Enamelled wire of 0.425 mm is wound into the ten slots of a small motor's armature, whose stamped edges would cut it. Each slot needs a lining. Seen along the motor's axis, a slot runs from a radius of 5.5 mm to 11.7 mm between teeth 2.2 mm wide that stand 36 degrees apart. Shoes close it but for a mouth of 1.8 mm, which must stay open for the wire. Fifty-two wires have to fit inside. The core is 22 mm long, and at each end lies a loose plate 1 mm thick with the same slots, which has to be kept in line with the core. That makes 2,000,000 linings a year.

Every tenth of a millimetre here comes out of the copper's room, so I want a thin, tough sheet and not a moulding. Polyester film 0.2 mm thick is cut flat and folded hot over a former, which sets its shape.

The section is a vee with a round bottom, and its legs lie along the teeth. At the outer end each leg folds inwards through 97 degrees, with an inside radius of 0.3 mm. These lips cover the undersides of the shoes, where the wire is dragged in, and they hook the liner in the slot. They stop at the mouth and leave its 1.8 mm free.

The length is 24 mm: the core's 22 mm and both end plates. The liner so covers the edges at both ends of the slot, and ten of them together keep the plates from turning on the core.

CAD program (build123d, mm):

```python
"""Slot liner. Film that keeps the wire off the stamped edges; it runs through both end insulators, and clocks them to the stack."""

import math
from build123d import *

ROTOR_D = 26
SLOTS = 10
TOOTH_W = 2.2
YOKE_D = 11
SHOE_T = 1.3
SLOT_MOUTH = 1.8
LAMINATIONS = 44
LAMINATION_T = 0.5
INSULATOR_T = 1
LINER_T, LINER_BEND_R = 0.2, 0.3
STACK_L = LAMINATIONS * LAMINATION_T
CUT = Mode.SUBTRACT


def polar(radius, degrees):
    return radius * math.cos(math.radians(degrees)), radius * math.sin(math.radians(degrees))


HALF_SLOT = 180 / SLOTS
LINER_LIP_TURN = 97  # degrees by which each lip folds in under its shoe


def liner_outline(inset):
    """The room so far inside a slot liner's skin, for a slot along x: a round-bottomed vee, whose legs fold in under the shoes."""
    sine, tangent = math.sin(math.radians(HALF_SLOT)), math.tan(math.radians(HALF_SLOT))
    apex = TOOTH_W / 2 / sine
    bottom_r = (YOKE_D / 2 - apex) / (1 / sine - 1)
    leg = math.sqrt((ROTOR_D / 2 - SHOE_T) ** 2 - (TOOTH_W / 2) ** 2) - TOOTH_W / 2 / tangent
    corner = Vector(apex, 0) + Vector(polar(leg, HALF_SLOT))
    crown = corner.X + corner.Y / math.tan(math.radians(LINER_LIP_TURN - HALF_SLOT))
    with BuildSketch() as outline:
        Polygon((apex, 0), (corner.X, -corner.Y), (crown, 0), (corner.X, corner.Y), align=None)
        fillet(outline.vertices().sort_by(Axis.X)[0], bottom_r)
        fillet(outline.vertices().filter_by(lambda v: abs(v.Y) > corner.Y - 0.01), LINER_BEND_R + LINER_T)
        if inset:
            offset(amount=-inset)
    return outline.sketch


skin, room = liner_outline(0), liner_outline(LINER_T)
with BuildPart() as liner:
    with BuildSketch():
        add(skin)
        add(room, mode=CUT)
        with Locations((ROTOR_D / 2, 0)):
            Rectangle(ROTOR_D / 4, SLOT_MOUTH, mode=CUT)
    extrude(amount=STACK_L + 2 * INSULATOR_T)

result = liner.part
```
